Two posts of a display stand, 90 mm square and 1,440 apart between centres, need a beam between them that keeps the frame square when a visitor leans on it. Leaning at one end bends each joint there with up to 190 N·m. The posts have slots with a 10.2 mm mouth, a 4.5 mm lip and 20 mm of room behind it, in which M10 button heads can slide. They can be tightened only through key holes 32 mm above and 50 below the beam's middle line. A deck lies on the beam, 90 mm above that line, and is held at 280 mm to either side of centre by M8 nuts that must slide in from the end; it presses with about 100 N. The stand is taken apart for transport. The workshop needs 24 beams a year and pays for no dies.

Stock 6063 profile, 90 by 180, needs no die: it is sawn, tapped and drilled. The posts leave 1,440 − 90 = 1,350 mm.

The depth is there for the corner joints. When the frame is pushed sideways the beam pivots on its lower edge, 90 mm under the middle, so the screws work at levers of 122 and 40 mm. The upper one then sees 190,000 × 122 / (122² + 40²) = 1,400 N. A 90 mm beam with one screw in its middle would put 4,200 N on it.

Both screw ports run the length of the profile in line with the key holes. They are tapped M10, 26 mm deep, at each end; a 25 mm screw loses 4.5 in the post's lip and still holds by 20.5.

A slot along the top takes the deck's nuts, and each side has another, 32 mm above the middle. The outer wall also has two 18 mm holes, 550 mm either side of centre.

The part in FreeCAD (millimetres):

```python
"""End rail. It lies along z with its middle at the origin; y is up, and x points out of the stand."""

import FreeCAD as App
import Part
from FreeCAD import Vector

X = Vector(1, 0, 0)
Z = Vector(0, 0, 1)
SIDES = (-1, 1)  # either way from the middle
PITCH = {2: 0.4, 2.5: 0.45, 3: 0.5, 4: 0.7, 5: 0.8, 6: 1, 8: 1.25, 10: 1.5, 12: 1.75}
POST = 90
STAND_W = 1440
RAIL_H = 180
RAIL_SLOT = 32
RAIL_PORTS = (32, -50)
PROFILE_WALL, PROFILE_R, SLOT_W, SLOT_LIP, SLOT_DEEP, SLOT_ROOM, SLOT_FLOOR = 2.2, 4, 10.2, 4.5, 13.5, 20, 12
RAIL_THREAD = 26
END_RAIL_HOLE, END_RAIL_HOLE_Y, END_RAIL_HOLE_Z = 18, 550, -18


def t_slot(grow=0):
    """A slot 10 whose mouth is at the origin and which runs in toward -y; grown, it is the wall round the slot."""
    half = [(SLOT_W / 2 + 1, 0), (SLOT_W / 2, -1), (SLOT_W / 2, -SLOT_LIP), (SLOT_ROOM / 2, -SLOT_LIP)] if not grow else [(SLOT_ROOM / 2 + grow, 0)]
    half += [(SLOT_ROOM / 2 + grow, -SLOT_DEEP + 4 - grow * 0.4), (SLOT_FLOOR / 2 + grow * 0.4, -SLOT_DEEP - grow)]
    points = [Vector(x, y, 0) for x, y in half[::-1] + [(-x, y) for x, y in half]]
    return Part.Face(Part.makePolygon(points + points[:1]))


def rounded_bar(width, height, radius, length):
    bar = Part.makeBox(width, height, length, Vector(-width / 2, -height / 2, -length / 2))
    corners = [e for e in bar.Edges if e.BoundBox.ZLength > length / 2]
    return bar.makeFillet(radius, corners)


END_RAIL_L = STAND_W - POST


def rail(length):
    low = -length / 2
    mouths = [App.Placement(Vector(0, RAIL_H / 2, low), App.Rotation())]
    mouths += [App.Placement(Vector(s * POST / 2, RAIL_SLOT, low), App.Rotation(Z, -s * 90)) for s in SIDES]

    profile = rounded_bar(POST, RAIL_H, PROFILE_R, length)
    profile = profile.cut(rounded_bar(POST - 2 * PROFILE_WALL, RAIL_H - 2 * PROFILE_WALL, PROFILE_R - PROFILE_WALL, length))

    walls, holes = [], []
    for y in RAIL_PORTS:
        walls.append(Part.makeBox(POST, PROFILE_WALL, length, Vector(-POST / 2, y - PROFILE_WALL / 2, low)))
        walls.append(Part.makeCylinder(8, length, Vector(0, y, low)))
        holes.append(Part.makeCylinder((10 - PITCH[10]) / 2, length, Vector(0, y, low)))
        for z in (low, length / 2 - RAIL_THREAD):
            holes.append(Part.makeCylinder(5, RAIL_THREAD, Vector(0, y, z)))
    for mouth in mouths:
        walls.append(t_slot(PROFILE_WALL).transformed(mouth.toMatrix()).extrude(Vector(0, 0, length)))
        holes.append(t_slot().transformed(mouth.toMatrix()).extrude(Vector(0, 0, length)))

    profile = profile.multiFuse(walls).removeSplitter()
    for hole in holes:
        profile = profile.cut(hole)
    return profile.removeSplitter()


end = rail(END_RAIL_L)
for s in SIDES:
    start = Vector(POST / 2 - 2 * PROFILE_WALL, END_RAIL_HOLE_Z, s * END_RAIL_HOLE_Y)
    end = end.cut(Part.makeCylinder(END_RAIL_HOLE / 2, 4 * PROFILE_WALL, start, X))

result = end
Part.show(result)
```
